This cover closes the motor side of a wheel's strain-wave gear and carries its input shaft. Zero is the outer face of the axle's end plate; plus is toward the wheel.

- End plate: 20 mm thick, bore 100 H7. Eight M6 screws on a 125 mm circle pass through it and you into the gear housing.
- Gear housing: 144 mm across, face at +6, bore 85 H6. The wave generator starts at +14.
- Input shaft: two 6902-2RS bearings (15 x 28 x 7), whose own seals keep the grease in along the shaft, against a collar from -7 to +2. They must be held endways.
- Planetary gearbox: 99 mm flange at -20, pilot 40 mm across and 1.8 mm long, four M5 screws on an 88 mm circle.

The shaft must run within 0.03 mm of the 85 mm bore. Wheel loads and 125 N m pass through the clamped joint. Grease stays in, dust out. The gear must be closed before it meets the end plate. Eight a year.

Everything here is round and must share one axis, so the cover is turned from 6061 bar. The 85 mm spigot and the 28 mm bearing seat are cut in one chucking; that is what holds 0.03 mm. The spigot is only 0.005 mm under its bore.

Toward the motor, a 99.97 mm spigot fills the end plate's bore, and a 40 mm recess, 2 mm deep, centres the gearbox. Four blind M5 threads hold it; blind, so grease can't creep out along them.

The first bearing rests on a shoulder at -14. A circlip groove at +9 holds the second. The 6 mm flange is simply clamped between housing and plate. An O-ring groove in the gear spigot seals the joint.

Two countersunk M4 screws hold the cover to the housing before mounting. Their heads lie 0.2 mm deep, so the flange still seats flat.

The model, in build123d:

```python
"""Input cover."""

from functools import cache
from math import cos, radians, sin, tan
from build123d import *

CLEAR = {3: 3.4, 4: 4.5, 5: 5.5, 6: 6.6, 8: 9}  # clearance holes, ISO 273 medium
PITCH = {3: 0.5, 4: 0.7, 5: 0.8, 6: 1, 8: 1.25, 12: 1, 16: 1.5, 22: 1.5, 40: 1.5}  # ISO 261, fine from M12
TAP_DEPTH = {3: 8, 4: 10, 5: 12, 6: 16, 8: 15}  # blind threads
SINK_D, SINK_DEPTH = {4: 9, 5: 11.2}, 0.2  # ISO 10642 heads, and how far one lies under a face that seats
EDGE = 0.5  # lead-in chamfers
SLIP = 0.03  # a spigot under its H7 bore
FINE = 0.005  # an h5 seat in an H6 bore: these centre the strain wave set within 0.03
GROOVE_DEPTH = 1.5
GROOVE_W = 2.8
GEAR_D = 144
END_PLATE_T = 20
DRIVE_PILOT_D, DRIVE_BOLT_R = 100, 62.5
COVER_T, SPIGOT_L = 6, 7
SPLINE_D = 85
INPUT_BEARING = (15, 19.2, 28, 7)  # 6902: bore, inner ring, outside, width
INPUT_COLLAR = (-7, 2)
INPUT_SHOULDER_D = 24
CIRCLIP_D = 29.4
CIRCLIP_W = 1.3
GEARBOX_SCREW_R = 44
PILOT_D, PILOT_L = 40, 2  # at both ends of the gearbox, with liquid gasket
FLIP = Rot(180, 0, 0)


def circle_of(radius, count, start=0):
    return [(radius * cos(radians(start + 360 * k / count)), radius * sin(radians(start + 360 * k / count))) for k in range(count)]


def on_face(points, z, way=1):
    """Places on a face at height z that looks up (1) or down (-1)."""
    return [Pos(x, y, z) * (Location() if way > 0 else FLIP) for x, y in points]


def chamfered(corners):
    """The points of a half section (r, z); a third number chamfers that corner."""
    points = []
    for before, corner, after in zip(corners[-1:] + corners, corners, corners[1:] + corners[:1]):
        here = Vector(corner[:2])
        if len(corner) == 2:
            points.append(here)
        else:
            points += [here + (Vector(other[:2]) - here).normalized() * corner[2] for other in (before, after)]
    return [(p.X, p.Y) for p in points]


def half_section(corners):
    with BuildSketch(Plane.XZ, mode=Mode.PRIVATE) as section:
        Polygon(*chamfered(corners), align=None)
    return section.sketch


def turned(start, outside, inside=()):
    """The corners of a turned piece from its steps (diameter, up to z, chamfer if not the usual); outer corners are chamfered."""
    def corners(steps, sign):
        found, z = [], start
        radii = [-sign * 1e3, *(step[0] / 2 for step in steps), -sign * 1e3]
        for k, (d, to, *lead) in enumerate(steps):
            for at, neighbour in ((z, radii[k]), (to, radii[k + 2])):
                proud = sign * (d / 2 - neighbour)
                found.append((d / 2, at, min(*(lead or [EDGE]), proud / 2)) if proud > 0 else (d / 2, at))
            z = to
        return found
    return corners(outside, 1) + (corners(inside, -1)[::-1] or [(0, outside[-1][1]), (0, start)])


def band(d_from, d_to, z, width):
    """The corners of a plain ring or groove."""
    return [(d_from / 2, z), (d_to / 2, z), (d_to / 2, z + width), (d_from / 2, z + width)]


def o_ring_groove(bore, z):
    return band(bore - 2 * GROOVE_DEPTH, bore, z - GROOVE_W / 2, GROOVE_W)


@cache
def tapped(d):
    """The room of a blind tapped hole under z = 0: thread, three pitches of core hole, drill point."""
    depth = TAP_DEPTH[d]
    core, floor = (d - PITCH[d]) / 2, -depth - 3 * PITCH[d]
    with BuildPart(mode=Mode.PRIVATE) as room:
        revolve(half_section([(0, 0), (0, floor - core * tan(radians(20))), (core, floor), (core, -depth), (d / 2, -depth), (d / 2, 0)]), Axis.Z)
    return room.part


DRIVE_BOLTS = circle_of(DRIVE_BOLT_R, 8)
COVER_SCREWS = circle_of(DRIVE_BOLT_R, 2, 22.5)
GEARBOX_SCREWS = circle_of(GEARBOX_SCREW_R, 4, 22.5)
INPUT_SEATS = (INPUT_COLLAR[0] - INPUT_BEARING[3], INPUT_COLLAR[1] + INPUT_BEARING[3])
INPUT_RING_Z = COVER_T + SPIGOT_L / 2
INPUT_COVER = turned(-END_PLATE_T, [(DRIVE_PILOT_D - SLIP, 0), (GEAR_D, COVER_T, 1), (SPLINE_D - FINE, COVER_T + SPIGOT_L)],
                     [(PILOT_D, PILOT_L - END_PLATE_T), (INPUT_SHOULDER_D, INPUT_SEATS[0]), (INPUT_BEARING[2], COVER_T + SPIGOT_L)])
INPUT_COVER_GROOVE = o_ring_groove(SPLINE_D, INPUT_RING_Z)
CIRCLIP_GROOVE = band(INPUT_BEARING[2], CIRCLIP_D, INPUT_SEATS[1], CIRCLIP_W)

with BuildPart() as cover:
    revolve(half_section(INPUT_COVER), Axis.Z)
    for groove in (INPUT_COVER_GROOVE, CIRCLIP_GROOVE):
        revolve(half_section(groove), Axis.Z, mode=Mode.SUBTRACT)
    with Locations(*DRIVE_BOLTS):
        Hole(CLEAR[6] / 2)
    with Locations(*on_face(COVER_SCREWS, 0, -1)):
        CounterSinkHole(CLEAR[4] / 2, SINK_D[4] / 2 + SINK_DEPTH, counter_sink_angle=90)
    add([place * tapped(5) for place in on_face(GEARBOX_SCREWS, -END_PLATE_T, -1)], mode=Mode.SUBTRACT)

result = cover.part
```
